We need the cover that closes a servo's gear room and hangs the servo in its frame. Heights are from the servo's underside, x and y from the body's centre.

The rim meets the case below at z 26.7, outline 40.4 × 20; a lip there, 38.3 × 17.9 outside, rises 0.9 and steps in round the screws, 2.25 from their axes. Thread-forming 2 mm screws arrive at (±18, ±7.7) and end at z 32.7.

On y = 0:
- x −10.2: bearing 13 × 3.5, z 34.5–38, loaded to 490 N. A 6 mm shaft passes out to z 44; keep 3.5 mm free for the horn. A 17.4 mm wheel turns at z 26.8–31.
- x 0.8 and 9.8: bushes 4.04 × 1.8, z 34.4–36.2. The first one's pin ends at z 37.4.

The frame's face is at z 27.3, with fixings on 48.6 × 10 for 6 mm grommets, carrying 2.26 N·m. A 10.2 × 15.8 label goes on top. Yearly need: 100,000. Expect dust and vibration.

One moulding in PA6-GF30 combines cover, bearing seat and mounting tabs. At 100,000 a year the tool pays, and the glass fibre stiffens the seat.

The bearing presses into a 12.96 mm bore against a shoulder. A wall of about 0.9 mm surrounds it, and five 1 mm ribs carry the 490 N to the outer walls. An 11 mm relief above keeps the turning inner ring clear. A spine ties this seat to both bush bosses, so the gear centres hold together.

The screw posts come within 8.76 mm of the output axis, and the wheel's radius is 8.7. They are therefore cut back to 8.9 mm. Screw pilots are 1.65 mm, 8 mm deep.

The tabs are 2.5 mm thick and span 54.4 mm overall, each with a 1.2 mm rib to the body. Their 4.4 mm holes open to the ends through 2.4 mm slots, so grommets slide in. The roof steps up to z 40.1 round the shaft, leaving 3.9 mm of spline.

CAD program (FreeCAD, mm):

```python
"""Top shell."""

import FreeCAD as App
import Part
from FreeCAD import Vector
import math

CASE_L, CASE_W, CASE_H = 40.4, 20, 38.6
CORNER_R = 1.1
UPPER_SEAM = 26.7
SHOULDER = 36.6
SEAM_BREAK = 0.15  # chamfer on one rim of each shell
EDGE_R = 0.3
DRAFT = 0.5
TOP_WALL = 1
ROOF = 1.1
INSIDE_R, FLOOR_R = 0.4, 0.3  # inside corners of the shells, upright and at the floor
LEAD_IN = 0.3  # chamfer at the mouth of a seat
SCREW_X, SCREW_Y = 18, 7.7
CORNERS = [(i * SCREW_X, j * SCREW_Y) for i in (-1, 1) for j in (-1, 1)]
POST_R = 2.2  # corner posts round the case screws
SCREW_PILOT = 1.65
PILOT_DEPTH = 8
OUT_X = -10.2  # output axis
TAB_L, TAB_W, TAB_Z, TAB_T, TAB_R = 54.4, 18.4, 27.3, 2.5, 0.4
MOUNT_X, MOUNT_Y, MOUNT_D, MOUNT_SLOT = 48.6, 10, 4.4, 2.4  # standard servo mounting holes, for 6 mm grommets
RIB_L, RIB_H, RIB_T = 6.6, 2.3, 1.2
PLATFORM_W, PLATFORM_END, PLATFORM_SLOPE, PLATFORM_DRAFT = 19, 16.8, 45, 3
RINGS = [(14, 39.5), (11.2, 40.1)]  # diameter and top of the two steps round the shaft
SHAFT_HOLE = 6.3
GROOVE_X, GROOVE_W, GROOVE_R, GROOVE_DEPTH = 2.1, 1, 3, 0.25
LABEL_X, LABEL_L, LABEL_W, LABEL_R, LABEL_DEPTH = 8.4, 10.6, 16.2, 0.6, 0.3
LABEL_DIMPLE_X, LABEL_DIMPLE_D, LABEL_DIMPLE_DEPTH = 5.5, 2.2, 0.15  # in the floor of the recess
CEILING = CASE_H - ROOF
SPINE_T = 1  # rib that ties the three seats together
SEAT_WALL, SEAT_RIBS = 0.9, 5  # round the upper bearing
CORNER_ROOM = 0.2  # between the output wheel and the corner posts
STAGES = [(0.3, 10, 50, 0.35, 0.03), (0.3, 12, 48, 0.35, 0.03), (0.3, 12, 48, 0.3, 0.015), (0.4, 13, 42, 0.25, 0.015)]
WHEELS = [(module, teeth, -shift, backlash) for module, _, teeth, shift, backlash in STAGES]
CENTRES = [module * (pinion + wheel) / 2 for module, pinion, wheel, *_ in STAGES]
MIDDLE_X = OUT_X + CENTRES[3]
MOTOR_X = MIDDLE_X + CENTRES[0]
MIDDLE_PIN_L = 16
BUSH_L = 1.8
BUSH_SEAT = 4
BUSH_BOSS_D = 6.2
BUSH_PROUD = 0.2
BUSH_POCKET = 3  # behind a bush, for the pin's end and its grease
END_PLAY, WHEEL_GAP = 0.2, 0.5  # along each shaft, and between wheels that overlap
STUB_PROUD = 0.2  # the turned-down teeth of a pinion or of the output shaft are pressed through its wheel
BELL_FACE, OUT_FACE = 1.4, 4.2  # width of the teeth of the second wheel and the output wheel
WHEEL_T = {1: 1, 2: 1.7, 3: 2.5, 4: OUT_FACE}  # thickness at the bore
PINION_FACE = {1: BELL_FACE + 2 * WHEEL_GAP, 2: WHEEL_T[3] + WHEEL_GAP + STUB_PROUD, 3: OUT_FACE + WHEEL_GAP}
PINION_L = {n: PINION_FACE[n] + WHEEL_T[n] + STUB_PROUD for n in PINION_FACE}
DECK_Z = 20.6
SEAT_FLOOR = 0.8  # under the middle pin and its bush
WHEEL_ROOM = 0.3  # above the end of the middle pin
LOWER_BUSH_Z = DECK_Z + SEAT_FLOOR
FIRST_Z = LOWER_BUSH_Z + BUSH_L
THIRD_Z = OUT_Z = FIRST_Z + PINION_L[1]
UPPER_BUSH_Z = THIRD_Z + PINION_L[3] + END_PLAY
OUT_TOP = 44
UPPER_BEARING = (6, 13, 3.5)
RING_PRESS = 0.04
UPPER_BEARING_Z = OUT_Z + OUT_FACE + WHEEL_T[3] + 2 * WHEEL_GAP
UPPER_RELIEF_D = 11


def tip_d(gear):
    module, teeth, shift, _ = gear
    return module * (teeth + 2 + 2 * shift)


def taper(height, angle=DRAFT):
    """How far a drafted wall leans over a height."""
    return height * math.tan(math.radians(angle))


def outline(corners, z):
    """A closed wire on height z through square corners (x, y, radius), each rounded."""
    points = [Vector(x, y, z) for x, y, _ in corners]
    arcs, edges = [], []
    for i, (_, _, r) in enumerate(corners):
        p = points[i]
        back = (points[i - 1] - p).normalize()
        on = (points[(i + 1) % len(points)] - p).normalize()
        arcs.append((p + back * r, p + (back + on) * (r * (1 - math.sqrt(0.5))), p + on * r))
    for arc, following in zip(arcs, arcs[1:] + arcs[:1]):
        edges += [Part.Arc(*arc).toShape(), Part.makeLine(arc[2], following[0])]
    return Part.Wire(edges)


def rounded_rectangle(length, width, r, z, x=0):
    a, b = length / 2, width / 2
    return outline([(x + a, -b, r), (x + a, b, r), (x - a, b, r), (x - a, -b, r)], z)


def prism(wire, height):
    return Part.Face(wire).extrude(Vector(0, 0, height))


def case_plan(z, inset=0):
    return rounded_rectangle(CASE_L - 2 * inset, CASE_W - 2 * inset, CORNER_R - inset, z)


def room(z, wall, post_r, corner_r=INSIDE_R):
    """The inside of a shell in plan, between its walls and corner posts."""
    x, y = CASE_L / 2 - wall, CASE_W / 2 - wall
    px, py = SCREW_X - post_r, SCREW_Y - post_r
    return outline([
        (x, py, corner_r), (px, py, post_r), (px, y, corner_r),
        (-px, y, corner_r), (-px, py, post_r), (-x, py, corner_r),
        (-x, -py, corner_r), (-px, -py, post_r), (-px, -y, corner_r),
        (px, -y, corner_r), (px, -py, post_r), (x, -py, corner_r),
    ], z)


def platform(z, inset):
    """The raised top, standing on height z: round about the output axis, sloping at the far end."""
    sections = []
    for rise in (0, CASE_H - SHOULDER):
        radius = PLATFORM_W / 2 - inset - taper(rise, PLATFORM_DRAFT)
        end = PLATFORM_END - inset - taper(rise, PLATFORM_SLOPE)
        a, b = Vector(OUT_X, radius, z + rise), Vector(end, radius, z + rise)
        c, d = Vector(end, -radius, z + rise), Vector(OUT_X, -radius, z + rise)
        arc = Part.Arc(d, Vector(OUT_X - radius, 0, z + rise), a).toShape()
        sections.append(Part.Wire([Part.makeLine(a, b), Part.makeLine(b, c), Part.makeLine(c, d), arc]))
    return Part.makeLoft(sections, True, True)


def seat(d, depth, lead=LEAD_IN):
    """A round seat with a lead-in; its mouth lies on z = 0 and it runs up."""
    return Part.makeCylinder(d / 2, depth).fuse(Part.makeCone(d / 2 + lead, d / 2, lead)).removeSplitter()


def edges_at(part, z):
    return [e for e in part.Edges if abs(e.BoundBox.ZMin - z) < 1e-4 and abs(e.BoundBox.ZMax - z) < 1e-4]


tab_top, bearing_top = TAB_Z + TAB_T, UPPER_BEARING_Z + UPPER_BEARING[2]
boss_z, pins, in_wall = UPPER_BUSH_Z + BUSH_PROUD, [(MIDDLE_X, 0), (MOTOR_X, 0)], (PLATFORM_W - ROOF) / 2
over_wheel = OUT_Z + OUT_FACE + WHEEL_GAP

tabs = prism(rounded_rectangle(TAB_L, TAB_W, TAB_R, TAB_Z), TAB_T)
tabs = tabs.makeFillet(EDGE_R, edges_at(tabs, tab_top))
slot_l = TAB_L - MOUNT_X
for i in (-1, 1):
    for j in (-1, 1):
        y = j * MOUNT_Y / 2
        hole = Part.makeCylinder(MOUNT_D / 2, TAB_T, Vector(i * MOUNT_X / 2, y, TAB_Z))
        slot = Part.makeBox(slot_l, MOUNT_SLOT, TAB_T, Vector(i * TAB_L / 2 - slot_l / 2, y - MOUNT_SLOT / 2, TAB_Z))
        tabs = tabs.cut(hole.fuse(slot))
heel, toe = (CASE_L - TOP_WALL) / 2, CASE_L / 2 + RIB_L
rib = Part.Face(Part.makePolygon([
    Vector(heel, -RIB_T / 2, tab_top),
    Vector(toe, -RIB_T / 2, tab_top),
    Vector(heel, -RIB_T / 2, tab_top + RIB_H * (toe - heel) / RIB_L),
    Vector(heel, -RIB_T / 2, tab_top),
])).extrude(Vector(0, RIB_T, 0))
tabs = tabs.fuse([rib, rib.mirror(Vector(0, 0, 0), Vector(1, 0, 0))]).removeSplitter()

crown = platform(SHOULDER, 0)
slope_sides = [e for e in crown.Edges if e.CenterOfMass.x > OUT_X + 1 and e.BoundBox.ZLength > 1]
crown = crown.makeFillet(EDGE_R, edges_at(crown, CASE_H) + slope_sides)
for (d, top), foot in zip(RINGS, (CASE_H, RINGS[0][1])):
    ring = Part.makeCylinder(d / 2, top - foot, Vector(OUT_X, 0, foot))
    crown = crown.fuse(ring.makeFillet(EDGE_R, edges_at(ring, top))).removeSplitter()
groove_z = CASE_H - GROOVE_DEPTH
groove = Part.makeBox(GROOVE_W, CASE_W, GROOVE_DEPTH, Vector(GROOVE_X - GROOVE_W, -CASE_W / 2, groove_z))
groove = groove.fuse(Part.makeCylinder(GROOVE_R + GROOVE_W, GROOVE_DEPTH, Vector(GROOVE_X, 0, groove_z)))
groove = groove.cut(Part.makeCylinder(GROOVE_R, GROOVE_DEPTH, Vector(GROOVE_X, 0, groove_z)))
groove = groove.cut(Part.makeBox(CASE_W, CASE_W, GROOVE_DEPTH, Vector(GROOVE_X, -CASE_W / 2, groove_z)))
crown = crown.cut(groove.removeSplitter())
crown = crown.cut(prism(rounded_rectangle(LABEL_L, LABEL_W, LABEL_R, CASE_H - LABEL_DEPTH, LABEL_X), LABEL_DEPTH))
crown = crown.cut(Part.makeCone(
    LABEL_DIMPLE_D / 2 - 2 * LABEL_DIMPLE_DEPTH, LABEL_DIMPLE_D / 2, LABEL_DIMPLE_DEPTH,
    Vector(LABEL_DIMPLE_X, 0, CASE_H - LABEL_DEPTH - LABEL_DIMPLE_DEPTH)))

shell = Part.makeLoft([case_plan(TAB_Z), case_plan(SHOULDER, taper(SHOULDER - TAB_Z))], True, True)
shell = shell.makeFillet(EDGE_R, edges_at(shell, SHOULDER))
rim = prism(case_plan(UPPER_SEAM), TAB_Z - UPPER_SEAM)
rim = rim.makeChamfer(SEAM_BREAK, edges_at(rim, UPPER_SEAM))
shell = shell.fuse(rim).removeSplitter()
shell = shell.fuse(tabs).removeSplitter()
shell = shell.fuse(crown).removeSplitter()

# gear room
floor = SHOULDER - ROOF
inset = taper(floor - UPPER_SEAM)
hollow = Part.makeLoft([
    room(UPPER_SEAM, TOP_WALL, POST_R),
    room(floor, TOP_WALL + inset, POST_R + inset, INSIDE_R - inset),
], True, True)
shell = shell.cut(hollow.makeFillet(FLOOR_R, edges_at(hollow, floor)))
wheel_r = tip_d(WHEELS[3]) / 2 + CORNER_ROOM
shell = shell.cut(Part.makeCone(
    wheel_r + taper(over_wheel - UPPER_SEAM), wheel_r, over_wheel - UPPER_SEAM, Vector(OUT_X, 0, UPPER_SEAM)))
shell = shell.cut(platform(SHOULDER - ROOF, ROOF)).removeSplitter()

# bosses for the upper bearing and the two bushes, ribbed to the walls
boss_h = CEILING - boss_z
out = Vector(OUT_X, 0, boss_z)
bosses = [Part.makeBox(MOTOR_X - OUT_X, SPINE_T, boss_h, Vector(OUT_X, -SPINE_T / 2, boss_z))]
for i in range(SEAT_RIBS):
    spoke = Part.makeBox(in_wall, SPINE_T, boss_h, Vector(OUT_X, -SPINE_T / 2, boss_z))
    bosses.append(spoke.rotated(out, Vector(0, 0, 1), 90 + i * 180 / (SEAT_RIBS - 1)))
for x, y in pins:
    bosses.append(Part.makeCylinder(BUSH_BOSS_D / 2, boss_h, Vector(x, y, boss_z)))
    bosses.append(Part.makeBox(SPINE_T, 2 * in_wall, boss_h, Vector(x - SPINE_T / 2, y - in_wall, boss_z)))
bearing_boss = Part.makeCylinder(UPPER_BEARING[1] / 2 + SEAT_WALL, boss_h, out)
shell = shell.fuse(bearing_boss.multiFuse(bosses).removeSplitter()).removeSplitter()

shell = shell.cut(seat(UPPER_BEARING[1] - RING_PRESS, bearing_top - boss_z).translated(out))
shell = shell.cut(Part.makeCylinder(UPPER_RELIEF_D / 2, RINGS[0][1] - ROOF - boss_z, out))
shell = shell.cut(Part.makeCylinder(SHAFT_HOLE / 2, OUT_TOP - boss_z, out))
for (x, y), roof in zip(pins, (LOWER_BUSH_Z + MIDDLE_PIN_L + WHEEL_ROOM, CEILING - LABEL_DEPTH)):
    shell = shell.cut(seat(BUSH_SEAT, BUSH_L - BUSH_PROUD).translated(Vector(x, y, boss_z)))
    shell = shell.cut(Part.makeCylinder(BUSH_POCKET / 2, roof - boss_z, Vector(x, y, boss_z)))
for x, y in CORNERS:
    shell = shell.cut(seat(SCREW_PILOT, PILOT_DEPTH).translated(Vector(x, y, UPPER_SEAM)))

result = shell.removeSplitter()
Part.show(result)
```
